An amplifier in our analyzer reads nanoamperes from an electrode, with stepper motors close by. It needs an electrical screen over its sensitive middle.

The board is 64 x 34 mm and 1.6 mm thick, and stands parallel to a metal panel with its underside 8 mm above it. Datum: the panel's face at the board's centre, x along the 64 mm side. The panel has two M3 threads at y ±27.5, x 0, for your part, and they are connected to ground. Components rise up to 8 mm above the board. Plug sockets and board screws occupy both ends, from x ±23 outwards, and must stay accessible with the screen in place.

There is no mechanical load worth naming, and the spot is dry. The screen has to come off for repair without disturbing the board. Volume is 200 a year.

A hat-shaped bridge over the board is enough, since the plugs need both ends open anyway. I cut it from 1 mm 5052-H32 and fold it four times. It gets no anodising: the oxide would insulate it, and the screws have to earth it.

It is 40 mm long, so it ends at x ±20, short of the sockets and the board's own screws. Inside it is 42 mm wide, 4 mm clear of each board edge. The board's top lies at 9.6 mm and the roof's underside at 19 mm, which leaves 9.4 mm for components of 8 mm.

The feet spread to 64 mm and lie flat on the panel, with 3.4 mm holes over the threads. Two screws free the screen, and the board stays where it is.

The part in build123d (millimetres):

```python
"""Shield."""

from build123d import *

THIN_T = 1
CLEAR = {3: 3.4, 4: 4.5}
SHIELD_W, SHIELD_SPAN, SHIELD_H, SHIELD_FEET, SHIELD_SCREWS = 40, 42, 20, 64, 55
UP = (0, 0, 1)
RIGHT = (1, 0, 0)


def facing(point, way):
    """A place whose z axis points the given way."""
    return Plane(origin=point, z_dir=way).location


def outline(*corners):
    """A polygon; a third number rounds that corner."""
    with BuildSketch() as shape:
        Polygon(*[c[:2] for c in corners], align=None)
        for x, y, radius in (c for c in corners if len(c) > 2):
            fillet(shape.vertices().sort_by_distance((x, y, 0))[0], radius)
    return shape.sketch


def folded(points, thickness, radius):
    """The section of a bent sheet that lies to the right of a line of points."""
    line = [Vector(*p[:2]) for p in points]
    ways = [(b - a).normalized() for a, b in zip(line, line[1:])]
    near, far = [], []
    for point, before, after in zip(line, [ways[0], *ways], [*ways, ways[-1]]):
        other = point + (before + after).cross(Vector(UP)) * (thickness / (1 + before.dot(after)))
        turn = before.cross(after).Z
        radii = [(), ()] if abs(turn) < 1e-6 else [(radius,), (radius + thickness,)][:: 1 if turn > 0 else -1]
        near.append((point.X, point.Y, *radii[0]))
        far.append((other.X, other.Y, *radii[1]))
    return outline(*near, *far[::-1])


def across(sketch, x0, x1, mode=Mode.ADD):
    """Extrudes a (y, z) sketch from x0 to x1."""
    extrude(Plane.YZ.offset(x0) * sketch, amount=x1 - x0, dir=RIGHT, mode=mode)


def holes(points, way, d, depth):
    """Holes into the face that looks the given way."""
    with Locations(*[facing(p, way) for p in points]):
        Hole(d / 2, depth)


SHIELD_HOLES = [(0, y * SHIELD_SCREWS / 2) for y in (-1, 1)]

half, foot = SHIELD_SPAN / 2 + THIN_T, SHIELD_FEET / 2
with BuildPart() as part:
    across(folded([(-foot, THIN_T), (-half, THIN_T), (-half, SHIELD_H), (half, SHIELD_H), (half, THIN_T), (foot, THIN_T)], THIN_T, THIN_T), -SHIELD_W / 2, SHIELD_W / 2)
    holes([(x, y, THIN_T) for x, y in SHIELD_HOLES], UP, CLEAR[3], THIN_T)

result = part.part
```
